The left foot of a measuring bridge floats on air over a granite track that has to stay clean. The foot is a tunnel, and a cover for the track runs through it from one end of the machine to the other. The cover stands still while the foot travels along it. Please design it; 20 a year, for dusty shops.

The tunnel is 110 mm wide inside, and its ceiling is 16 mm above the cover's underside. A stud in the foot reaches to 42 mm below the underside, and must never touch it. Each end of the cover lies on a steel edge with two M5 threads, 34 mm either side of the middle; the two rows are 4,454 mm apart. A bar clamps each end from above. The front edge is sprung: it pulls with 620 N, and still with 280 N once the cover has stretched by 11 mm.

A rigid cover could not be held between its ends while the foot passes round it, and over 4.4 m it would have to be deep. A taut band needs no depth, so this is a strip of coated fabric, 1 mm thick, cut by laser in one piece with its holes. The coating must not be PVC, which gives off hydrogen chloride under the laser; polyurethane will do.

It is 104 mm wide, which leaves 3 mm to each wall of the tunnel. At about 1.2 kg/m² it weighs 1.2 N per metre. Stretched and pulled with only 280 N, it sags wL²/8T = 1.2 × 4.45² / (8 × 280) = 11 mm, well short of the stud at 42. The full 620 N come to 6 N per millimetre of width.

The length is 4,490 mm: 18 mm of fabric lie beyond each row of holes, so that the bars grip on both sides of the screws. The four holes of 5.5 mm only place the band; the clamped bars take the pull.

CAD program (CadQuery, mm):

```python
"""Left band."""

import cadquery as cq

CLEAR = {3: 3.4, 4: 4.5, 5: 5.5, 6: 6.6, 8: 9, 10: 11, 12: 13.5}  # ISO 273, medium
GUIDE_Y = (-2270, 2180)
BAND_T = 1
BAND_X, BAND_Y = {"left": (-1014, -910), "right": (936, 1406)}, (GUIDE_Y[0] - 40, GUIDE_Y[1])


def middle(span):
    return (span[0] + span[1]) / 2


def width(span):
    return span[1] - span[0]


def band_screws(side):
    half = width(BAND_X[side]) / 2 - 18
    return [-half, half] if side == "left" else [-half, -half / 3, half / 3, half]


BAND_SCREWS_Y = (BAND_Y[0] + 18, BAND_Y[1] - 18)


def make_band(side):
    """Coated fabric, its underside on z = 0; the walls of the foot's tunnel pass 3 mm from its edges. The sprung front edge keeps the sag to 11 of the 42 mm over the stud."""
    return (
        cq.Workplane("XY")
        .box(width(BAND_X[side]), width(BAND_Y), BAND_T, centered=(True, True, False))
        .faces(">Z")
        .workplane(origin=(0, 0, 0))
        .pushPoints([(x, y - middle(BAND_Y)) for x in band_screws(side) for y in BAND_SCREWS_Y])
        .hole(CLEAR[5])
    )


result = make_band("left")
```
